Close the back of a 500 V plug-in fuse switch and carry its bare bars; 3,000 a year. Datum is the front lower left corner: x right, y back, z up, in mm.

- Housing edge: x 22–557, through y/z 224/8, 232/24, 232/200, 218/248. Eight 4.8 screws at x/z 40/31, 40/185, 270/31, 395/31, 175/190, 326/190, 522/95, 522/195.
- Line bars, backs at y 232: 4.8 screws at x 270, 320, 370 (z 102, 120) and x 220 (z 112, 130).
- Load bars, backs at y 208: screws at 198/104, 476/70, 345/118, 450/118, 476/175, 414/226, 450/226.
- M12 heads, 18 across flats, 7.5 high, behind the load bars at x 536, z 70, 120, 170, 220; they must not turn or retreat.
- Jaws 36 high reach y 282 at 270/70, 320/70, 370/70, 220/162. Shield them; 5 mm busbars enter with about 120 N each.

Arc gas must escape above z 200.

The part has to insulate, locate fifteen bar screws and take the push of the busbars, so I mould it in flame-retardant glass-filled nylon as a 3 mm plate that follows the housing's edge.

Load bars lie 24 mm in front of the plate, so bosses reach forward to y 208. They are cored from behind, and a 2 mm floor keeps each live screw covered. The line-bar bosses stand on the outside, because those bars lie flat on the plate.

Hexagonal sockets hold the M12 heads, and a post behind each stops it 0.5 mm back.

Four shrouds with 2.5 mm walls run to y 285, past the jaw tips. Their slots open in a V for the busbars. The shroud walls lean 3 degrees, since the mould halves shut on each other there. A pair of upright ribs, 11 mm deep, runs on from each of the four shrouds and stiffens the plate against plugging in.

Eight slots at z 204–242 let the gas out.

CAD program (FreeCAD, mm):

```python
"""Rear shell."""

import math

import FreeCAD as App
import Part
from FreeCAD import Vector

TIER = 200
WALL, RIM, RIB, DRAFT, PLAY = 3, 2.5, 4, 0.6, 0.3
ROOT = 1
SMALL_ROOT = 0.75
SHUT_OFF = 3  # lean of the faces beside which a mould's halves shut on each other
BOSS = 10
PILOT = 4
CLEAR = 5.5
LEFT, RIGHT, FLOOR, TOP, FRONT, BACK = 22, 557, 8, 248, 30, 232
REAR_EDGE = [(224, FLOOR), (BACK, 24), (BACK, TIER), (218, TOP)]
VENT_PITCH = 9
VENT_W = 4.5
SHELL_VENTS, SHELL_VENT_Z = [(130, 8)], (204, 242)  # the arc gas's way out, away from operator and busbars
SWITCH_WALL_X = 492.5
POLE_WALLS_X = (270, 395)
SHELL_SCREWS = [(40, 31), (40, 185), *[(x, 31) for x in POLE_WALLS_X], (175, 190), (326, 190), (522, 95), (522, 195)]
BAR_W = 32
BAR_T = 8
FUSES_X = (200, 320, 440)
FUSE_Z = 122
CLIPS_APART = 80
NEUTRAL_X = (266, 386)
NEUTRAL_ROW = 194
PLUGS_X, BUSBAR_T, PLUG_RISE, LUG_RISES = (270, 320, 370, 220), 5, 32, (64, 82)  # L1, L2, L3, N on 5 mm busbars at 50 mm
TERMINAL_X = 536
TERMINALS_Z = (70, 120, 170, 220)
LOAD_Y = 200
BLADE_X = (-16, 8)
JAW_RISE = 28
SENSOR_X = (494.5, 512.5)
SHROUD_SLOT_Y = 249
SHROUD_END = 285
PLUG_RIB_X, PLUG_RIB_Z, PLUG_RIB_L = 9.5, 109, 138
LINE_ROW, LOAD_ROW = (FUSE_Z + s * (CLIPS_APART + BAR_W) / 2 - JAW_RISE for s in (-1, 1))
BREAKS = [(x, z) for x in FUSES_X for z in (LINE_ROW, LOAD_ROW)] + [(x, NEUTRAL_ROW) for x in NEUTRAL_X]
LINE_WAYS = (1, 1, 1, -1)
LINE_SCREWS = [[(x, z + way * rise) for rise in LUG_RISES] for x, (_, z), way in zip(PLUGS_X, BREAKS[::2], LINE_WAYS)]
LOAD_SCREWS = [[(198, 104), (476, 70)], [(345, 118), (450, 118)], [(476, 175)], [(414, 226), (450, 226)]]


def inset(start, end, lean=DRAFT):
    """How far a leaning face moves in from start to end."""
    return abs(end - start) * math.tan(math.radians(lean))


def round_root(shape, radius, behind=FRONT):
    """Fillets the inside corners that lie behind a given y."""
    roots = []
    for edge in shape.Edges:
        if edge.CenterOfMass.y < behind:
            continue
        middle = edge.valueAt((edge.FirstParameter + edge.LastParameter) / 2)
        sides = [f.normalAt(*f.Surface.parameter(middle)) for f in shape.ancestorsOfType(edge, Part.Face)]
        if sides[0].cross(sides[-1]).Length > 0.5:
            # beside an inside corner, this point is in the material
            if shape.isInside(middle + (sides[0] - sides[-1]) * 0.05, 1e-6, False):
                roots.append(edge)
    return shape.makeFillet(radius, roots)


def rects(places, width, height, start, end):
    """Blocks along y that narrow from start to end."""
    low, high = (inset(start, end), 0) if end < start else (0, inset(start, end))
    u, v = width / 2, height / 2
    return [
        Part.makeWedge(
            x - u + low, min(start, end), z - v + low, z - v + high, x - u + high,
            x + u - low, max(start, end), z + v - low, z + v - high, x + u - high,
        )
        for x, z in places
    ]


def discs(places, diameter, start, end, seam=0):
    """Pegs along y that narrow from start to end; seam is the angle of the cone's seam,
    which belongs under a rib where one meets the peg."""
    turn = App.Rotation(Vector(1, 0, 0), 90 if end < start else -90) * App.Rotation(Vector(0, 0, 1), seam)
    pegs = []
    for x, z in places:
        peg = Part.makeCone(diameter / 2, diameter / 2 - inset(start, end), abs(end - start))
        peg.Placement = App.Placement(Vector(x, start, z), turn)
        pegs.append(peg)
    return pegs


def holes(places, diameter, start, end):
    return [Part.makeCylinder(diameter / 2, end - start, Vector(x, start, z), Vector(0, 1, 0)) for x, z in places]


def prism(corners, way):
    return Part.Face(Part.makePolygon(corners + corners[:1])).extrude(way)


def ring(centres, r, y):
    """A closed wire of equal arcs about the centres, joined by lines."""
    sweep = 2 * math.pi / len(centres)
    arcs = [
        [Vector(x + r * math.cos(t * sweep), y, z + r * math.sin(t * sweep)) for t in (i, i + 0.5, i + 1)]
        for i, (x, z) in enumerate(centres)
    ]
    edges = []
    for arc, following in zip(arcs, arcs[1:] + arcs[:1]):
        edges += [Part.Arc(*arc).toShape(), Part.makeLine(arc[2], following[0])]
    return Part.Wire(edges)


def hexagon(x, z, flat, y):
    r = flat / math.cos(math.pi / 6)
    corners = [Vector(x + r * math.cos(i * math.pi / 3), y, z + r * math.sin(i * math.pi / 3)) for i in range(6)]
    return Part.makePolygon(corners + corners[:1])


def vents(groups):
    return [first + VENT_PITCH * i for first, count in groups for i in range(count)]


def vent_row(groups, span, start, end):
    r = VENT_W / 2
    slots = []
    for x in vents(groups):
        centres = [(x, span[1] - r), (x, span[0] + r)]
        slots.append(Part.makeLoft([ring(centres, r, start), ring(centres, r - inset(start, end), end)], True, True))
    return slots


def plugs():
    return [(x, z + way * PLUG_RISE) for x, (_, z), way in zip(PLUGS_X, BREAKS[::2], LINE_WAYS)]


def shrouds(start, wall=0):
    """The plug shrouds, or the rooms in them; they taper beside the busbar's slot."""
    u, v, r = 15 - WALL, 23 - WALL, WALL + wall
    bodies = []
    for x, z in plugs():
        centres = [(x + u, z + v), (x - u, z + v), (x - u, z - v), (x + u, z - v)]
        sections = [
            ring(centres, r + inset(SHROUD_SLOT_Y, start), start),
            ring(centres, r, SHROUD_SLOT_Y),
            ring(centres, r - inset(SHROUD_SLOT_Y, SHROUD_END, SHUT_OFF), SHROUD_END),
        ]
        bodies.append(Part.makeLoft(sections, True, True))
    return bodies


seat = LOAD_Y + BAR_T
load_screws = sum(LOAD_SCREWS, [])
line_screws = sum(LINE_SCREWS, [])
terminals = [(TERMINAL_X, z) for z in TERMINALS_Z]
length = Vector(RIGHT - LEFT, 0, 0)

room = prism(
    [Vector(LEFT, y, z) for y, z in [(FRONT, FLOOR), *[(y + 1, z) for y, z in REAR_EDGE], (FRONT, TOP)]], length
)
shell = prism(
    [Vector(LEFT, y, z) for y, z in REAR_EDGE + [(y + WALL, z) for y, z in reversed(REAR_EDGE)]], length
)

foot = BACK + 1
blocks = discs(load_screws, BOSS + 0.6, foot, seat, seam=90)
blocks += rects(
    [(x + dx, z) for x, z in BREAKS[::2] for dx in (BLADE_X[0] - 1.7, BLADE_X[1] + 1.7)], WALL, 15, foot, seat
)  # channels for the line blades
blocks += rects(load_screws, WALL, 26, foot, seat)
# sockets hold the bolt heads
socket_rib = SENSOR_X[1] + PLAY
blocks += rects([((socket_rib + TERMINAL_X) / 2, z) for z in TERMINALS_Z], TERMINAL_X - socket_rib, WALL, foot, seat)
blocks += discs(terminals, 28, foot, seat, seam=180)
sockets = [
    Part.makeLoft([hexagon(x, z, 9, foot), hexagon(x, z, 9 + inset(foot, seat), seat)], True, True)
    for x, z in terminals
]
blocks += rects([(SWITCH_WALL_X, z) for z in TERMINALS_Z], WALL, BAR_W + 4, foot, seat)  # press the load bars on the housing
blocks += rects([(x + 25, 80) for x in PLUGS_X[:2]], WALL, 74, foot, seat)  # barriers between the line bars
blocks += rects([(x, 110) for x in (60, 160)], WALL, 160, foot, seat)  # stiffeners
inside = blocks[0].multiFuse(blocks[1:]).cut(sockets).common(room)
stops = Part.Compound(discs(terminals, 5, foot, seat + 8)).common(room)  # keep the bolts from being pushed back
shell = shell.fuse([inside, stops]).removeSplitter()
shell = round_root(shell, ROOT)

shell = shell.cut(discs(load_screws, PILOT + 0.1, seat, seat + 14))
shell = shell.fuse(shrouds(BACK + 1, RIM))
shell = round_root(shell, ROOT, BACK + 1)

# ribs take the force of plugging in
shell = shell.fuse(
    rects(
        [(x + s * PLUG_RIB_X, PLUG_RIB_Z) for x in PLUGS_X for s in (-1, 1)],
        WALL, PLUG_RIB_L, BACK + WALL, BACK + 14 - WALL + WALL,
    )
)
shell = round_root(shell, SMALL_ROOT, BACK + 1)

shell = shell.fuse(discs(line_screws, BOSS + PLAY, BACK + WALL, BACK + 14.5))
shell = shell.cut(shrouds(BACK))
shell = shell.cut(rects(plugs(), BUSBAR_T + 1.5, 52, SHROUD_END, SHROUD_SLOT_Y))  # the busbar's way through each shroud
shell = shell.cut(
    [
        prism(
            [Vector(x - 7, SHROUD_END, FLOOR), Vector(x, SHROUD_END - 10, FLOOR), Vector(x + 7, SHROUD_END, FLOOR)],
            Vector(0, 0, TOP - FLOOR),
        )
        for x in PLUGS_X
    ]
)  # and its lead-in
shell = shell.cut(holes(line_screws, PILOT, BACK, BACK + 12) + holes(SHELL_SCREWS, CLEAR, BACK, BACK + 12))
shell = shell.cut(discs(load_screws, CLEAR, BACK + WALL, seat + 16))  # cored from behind, with a floor that insulates the screw
shell = shell.fuse(discs([(LEFT + RIM, 56)], RIB, BACK + WALL, BACK + 11))  # locating pin
shell = shell.cut(vent_row(SHELL_VENTS, SHELL_VENT_Z, BACK + WALL, REAR_EDGE[-1][0]))

result = shell
Part.show(result)
```
